A worm closes a gripper's finger by turning a crank. This part is the toothed piece between worm and crank.

Datum: the crank's pivot.
- The hardened steel worm runs parallel to y at x = −30.6. It has one start, right-hand, module 1, a pitch radius of 8.1, a 20° pressure angle and a 3.5° lead angle. With the finger open, a groove of its thread faces the pivot at y = 0.
- 45 turns of the worm must equal one turn of the crank.
- From open to closed the crank turns 46.8° anticlockwise.
- The part sits in the crank's slot, 8.1 mm wide. Both turn together on two bushes, 7 mm outside, and share a 4 mm drive pin at (8.9, −1).
- Full grip puts 560 N on the teeth, as often as every 4 s, and the load can stay on while a part is held.
- Grease, in a closed chamber.

Quantity: 3,000 a year.

The ratio and the worm's radius fix a 45-tooth wheel of 22.5 mm pitch radius. Only part of it is ever used: 46.8° is just under six teeth. Nine teeth leave about one and a half spare at each end, for the teeth that share the load.

Sliding on hardened steel under load calls for bronze. Hard-rolled phosphor bronze has the strength for 560 N; I estimate 540 MPa on run-in flanks, to be confirmed by a wear test. The teeth lean at the worm's lead angle and have no throat, so a hob can feed straight across the 8 mm face.

The outline is milled from plate: a sector, a hub of 8 mm radius and a short arm round the drive pin. At full grip that pin takes 560 × 22.5 / 9 = 1,400 N, or 44 MPa on the bronze. Bore and pin hole are reamed in one set-up, and the pin's hole then clocks the teeth.

The part in CadQuery (millimetres):

```python
"""Worm sector. Its teeth lean at the worm's lead angle. The hob feeds across the face, so they have no throat"""

from math import acos, atan2, cos, degrees, dist, pi, radians, sin, tan
import cadquery as cq

TIGHT = 0.02  # off the diameter of holes that grip a dowel, and on that of holes that slide over one
CRANK_PIVOT = (30.6, 55)
DRIVE_PIN = (39.5, 54)
EYE_BUSH_D = 7
EYE_SEAT = EYE_BUSH_D - TIGHT
WORM_MODULE, WORM_STARTS, WHEEL_TEETH, WHEEL_W, BACKLASH = 1, 1, 45, 8, 0.04
WHEEL_R = WORM_MODULE * WHEEL_TEETH / 2
WORM_R = CRANK_PIVOT[0] - WHEEL_R
DEDENDUM, WHEEL_TIP_R, PRESSURE_ANGLE = 1.25 * WORM_MODULE, WHEEL_R + WORM_MODULE, 20
WORM_LEAD = pi * WORM_MODULE * WORM_STARTS
CRANK_HUB_R = 8


def polar(r, angle):
    return (r * cos(radians(angle)), r * sin(radians(angle)))


def lean(length, angle):
    return length * tan(radians(angle))


def bar(a, b, width):
    """A sketch of a round-ended bar between two points."""
    return (
        cq.Workplane("XY")
        .center((a[0] + b[0]) / 2, (a[1] + b[1]) / 2)
        .slot2D(dist(a, b) + width, width, degrees(atan2(b[1] - a[1], b[0] - a[0])))
    )


SECTOR_TEETH = range(-7, 2)  # counted from the tooth that is in mesh when the fingers are open
SECTORS = {"Worm sector": 0, "Left worm sector": 0.5}  # in teeth: a single thread lies half a pitch further on its far side
WHEEL_HELIX = degrees(atan2(WORM_LEAD, 2 * pi * WORM_R))


def from_pivot(point, pivot=CRANK_PIVOT):
    return (point[0] - pivot[0], point[1] - pivot[1])


def sector_gaps(phase):
    """The angles of the tooth gaps, from the worm's side."""
    return [(k + phase + 0.5) * 360 / WHEEL_TEETH for k in range(SECTOR_TEETH[0] - 1, SECTOR_TEETH[-1] + 1)]


def sector_blank(phase):
    first, *_, last = (180 + angle for angle in sector_gaps(phase))
    return (
        cq.Workplane("XY")
        .lineTo(*polar(WHEEL_TIP_R, first))
        .threePointArc(polar(WHEEL_TIP_R, (first + last) / 2), polar(WHEEL_TIP_R, last))
        .close()
        .extrude(WHEEL_W / 2, both=True)
        .union(cq.Workplane("XY").circle(CRANK_HUB_R).extrude(WHEEL_W / 2, both=True))
        .union(bar((0, 0), from_pivot(DRIVE_PIN), 10).extrude(WHEEL_W / 2, both=True))
        # the inside corners all lie on the hub
        .edges("|Z")
        .filter(lambda e: abs(e.Center().Length - CRANK_HUB_R) < 0.01)
        .fillet(3.2)
    )


def wheel_flank(side):
    """Root, pitch point and tip of one involute flank of the gap that faces the worm."""
    def involute(r):
        angle = acos(WHEEL_R * cos(radians(PRESSURE_ANGLE)) / r)
        return degrees(tan(angle) - angle)

    half_gap = 90 / WHEEL_TEETH + degrees(BACKLASH / 2 / WHEEL_R) - involute(WHEEL_R)
    return [polar(r, 180 + side * (half_gap + involute(r))) for r in (WHEEL_R - DEDENDUM, WHEEL_R, WHEEL_TIP_R + 0.2)]


phase = SECTORS["Worm sector"]

left, right = wheel_flank(1), wheel_flank(-1)
gap_ends = [
    cq.Workplane("XY", origin=(0, 0, z))
    .transformed(rotate=(0, 0, degrees(lean(z, WHEEL_HELIX) / WHEEL_R)))
    .moveTo(*left[0])
    .threePointArc(left[1], left[2])
    .lineTo(*right[2])
    .threePointArc(right[1], right[0])
    .close()
    .val()
    for z in (-WHEEL_W / 2 - 0.2, WHEEL_W / 2 + 0.2)
]
gap = cq.Solid.makeLoft(gap_ends)

sector = sector_blank(phase)
for angle in sector_gaps(phase):
    sector = sector.cut(gap.rotate(cq.Vector(0, 0, 0), cq.Vector(0, 0, 1), angle))

result = (
    sector.faces(">Z")
    .workplane(origin=(0, 0, 0))
    .pushPoints([(0, 0)])
    .hole(EYE_SEAT)
    .pushPoints([from_pivot(DRIVE_PIN)])
    .hole(4 - TIGHT)
)
```
